An outrigger steadies a free-standing robot station. Its far end rests on a levelling foot with an M20 × 2.5 stem, and this part passes the foot's load into the outrigger.

What it meets:
- the underside of a 100 mm square steel tube with 4 mm walls, flat between 6 mm corner radii;
- the stem, on the tube's centreline, 50 mm from its end, passing on through a 24 mm hole in the tube's floor;
- a lock nut, 30 mm across flats, tightened from below.

Allow 3.8 kN on the foot, about the station's whole weight, to be safe on uneven floors. Installers turn the stem at every move, so the thread must last. Nothing may stick out past the tube's end or sides. 120 a year.

The tube's 4 mm floor can't take the load alone. Across the 92 mm between its walls, 3.8 kN bends it with 3,800 × 92/4 = 87 N m, about 340 MPa over a 120 mm length less the hole. A 15.88 mm plate takes the same moment at about 21 MPa, measured beside its thread.

That thickness also gives the M20 thread six full turns.

The plate is 84 mm wide, which keeps it on the flat of the tube's underside, with room on each side for a fillet weld. It is 120 mm long: flush with the tube's end, 50 mm from the stem, and 70 mm the other way. S235 welds to the tube without trouble. At this thickness I cut the outline by plasma, then drill and tap in a jig. The corners have a 5 mm radius.

The part in OpenSCAD (millimetres):

```openscad
// Foot plate. Under the outrigger's end.

$fn = 96;

OUTRIGGER_Y = [-1572, -602];
OUTRIGGER_FOOT_Y = -1522;
FOOT_PLATE = [84, 120, 15.88];
CORNER_RADIUS = 5;
THREAD = 20;  // Threads are drawn at the major diameter.

eps = 0.01;

module rounded_rectangle(w, h, radius) {
    offset(r = radius)
        square([w - 2 * radius, h - 2 * radius], center = true);
}

module foot_plate_holes() {
    translate([0, 0, -eps])
        cylinder(d = THREAD, h = FOOT_PLATE[2] + 2 * eps);
}

difference() {
    translate([0, OUTRIGGER_Y[0] - OUTRIGGER_FOOT_Y + FOOT_PLATE[1] / 2, 0])
        linear_extrude(height = FOOT_PLATE[2])
            rounded_rectangle(FOOT_PLATE[0], FOOT_PLATE[1], CORNER_RADIUS);
    foot_plate_holes();
}
```
